This piston body drives a pinion (module 1, 24 teeth, 20°, 12 mm wide) whose axis passes 19.5 mm from the piston's own. It slides 37.7 mm in a 20 mm bore. Take the point opposite the pinion at mid-travel as datum. The landing end is 38.5 mm from it and meets a stop ring of 12.6 mm bore and 18 mm outside diameter. At the stop, an M12 damper reaches 6 mm into that end, and its 9 mm button presses at 10.5 mm depth. Near that end go a 20 x 16 x 2.2 mm lip seal and a 20 x 17 x 3 mm guide band. At 29 mm on the other side a separate piston head joins on, with a stub 10.44 mm in diameter and 8 mm long. Air pushes with 250 N and the teeth see about 380 N during damping. 2,400 are needed a year.

The teeth and the landing face decide the material: 16MnCr5, turned, toothed, case-hardened and ground in the grooves. The body is 19.7 mm in diameter, so it runs on its bands and stays 0.15 mm off the bore.

A 58 mm flat carries 17 tooth gaps. They span 53 mm, which covers the 37.7 mm of travel and about 5 mm of tooth contact. The flat is only 10 mm wide at the tooth tips. There 380 N gives about 100 MPa in bending.

The landing end has a 13 mm cup, 10.5 mm deep, which clears the damper by 0.5 mm a side and gives its button a solid floor. The seal groove lies nearest the end, with the band groove behind it, both clear of the teeth.

A 10 mm hole from the other end lightens the body and opens to 10.5 mm for the head's bonded stub. It leaves 1.25 mm under the tooth roots, and 1 mm over the stub, so the case has to be kept shallow.

The model, in build123d:

```python
"""Rack piston."""

import math
from collections import namedtuple
from build123d import *

MODULE = 1
TEETH = 24
PRESSURE_ANGLE = 20
BACKLASH = 0.06
BORE_Y = 19.5
PITCH_R = MODULE * TEETH / 2
LEAD = 0.3
PISTON_L, PISTON_D, RACK_L, RACK_GAPS = 77, 19.7, 58, 17
RACK_LINE = BORE_Y - PITCH_R
SEAL_AT, SEAL_W, SEAL_ROOT = 36, 2.6, 16
BAND_AT, BAND_W, BAND_ROOT = 32.2, 3, 17
CUP_D, CUP_DEEP, CORE_D, CORE_DEEP = 13, 10.5, 10, 52.5
HEAD_S = RACK_L / 2
STUB_SEAT = 10.5
STUB_L = 8
PZ = (0, 0, 1)
NZ = (0, 0, -1)
POINT = math.tan(math.radians(20)) / 2  # length of a 140 degree drill point, in diameters
Drilling = namedtuple("Drilling", "at way d depth kind thread thread_l pitch lead", defaults=("drill", 0, 0, 0, 0))


def half_section(points):
    """The sketch of a turned shape from (diameter, z) corners."""
    with BuildSketch(Plane.XZ, mode=Mode.PRIVATE) as section:
        Polygon(*[(d / 2, z) for d, z in points], align=None)
    return section.sketch


def drills(holes):
    """The room that these holes take."""
    tools = []
    for h in holes:
        plain = [(h.d + 2 * h.lead, 0), (h.d, h.lead)] if h.lead else [(h.d, 0)]
        mouth = [(h.thread, 0), (h.thread, h.thread_l), (h.d, h.thread_l)] if h.thread else plain
        bottom = [(h.d, h.depth), (0, h.depth + (0 if h.kind in ("flat", "seat") else POINT * h.d))]
        face = Face(Wire.make_polygon([(d / 2, 0, z) for d, z in [(0, 0), *mouth, *bottom]]))
        tools.append(Plane(h.at, z_dir=h.way).location * Solid.revolve(face, 360, Axis.Z))
    return tools


def groove(d, root, z, width):
    """Corners of a groove about z, for a profile that runs toward +z."""
    return [(d, z - width / 2), (root, z - width / 2), (root, z + width / 2), (d, z + width / 2)]


PISTON_OUTSIDE = [(PISTON_D - 0.8, -PISTON_L / 2), (PISTON_D, 0.4 - PISTON_L / 2),
                  *groove(PISTON_D, SEAL_ROOT, -SEAL_AT, SEAL_W), *groove(PISTON_D, BAND_ROOT, -BAND_AT, BAND_W),
                  (PISTON_D, HEAD_S - LEAD), (PISTON_D - 2 * LEAD, HEAD_S)]
PISTON_HOLES = [Drilling((0, 0, -PISTON_L / 2), PZ, CUP_D, CUP_DEEP, "flat"), Drilling((0, 0, HEAD_S), NZ, CORE_D, CORE_DEEP)]
STUB_HOLE = Drilling((0, 0, HEAD_S), NZ, STUB_SEAT, STUB_L + 0.5, "seat", lead=LEAD)

lean = math.tan(math.radians(PRESSURE_ANGLE))
half = math.pi * MODULE / 4 + BACKLASH / 2
root, out = -1.25 * MODULE, 1.5 * MODULE
with BuildPart() as piston:
    revolve(half_section([(0, -PISTON_L / 2), *PISTON_OUTSIDE, (0, HEAD_S)]), Axis.Z)
    with BuildSketch(Plane.XZ):
        with Locations((RACK_LINE + MODULE, 0)):
            Rectangle(PISTON_D, RACK_L, align=(Align.MIN, Align.CENTER))
        with Locations((RACK_LINE, 0)):
            with GridLocations(0, math.pi * MODULE, 1, RACK_GAPS):
                Polygon((root, -half - root * lean), (out, -half - out * lean), (out, half + out * lean), (root, half + root * lean), align=None)
    extrude(amount=PISTON_D, both=True, mode=Mode.SUBTRACT)
    add(drills([*PISTON_HOLES, STUB_HOLE]), mode=Mode.SUBTRACT)

result = piston.part
```
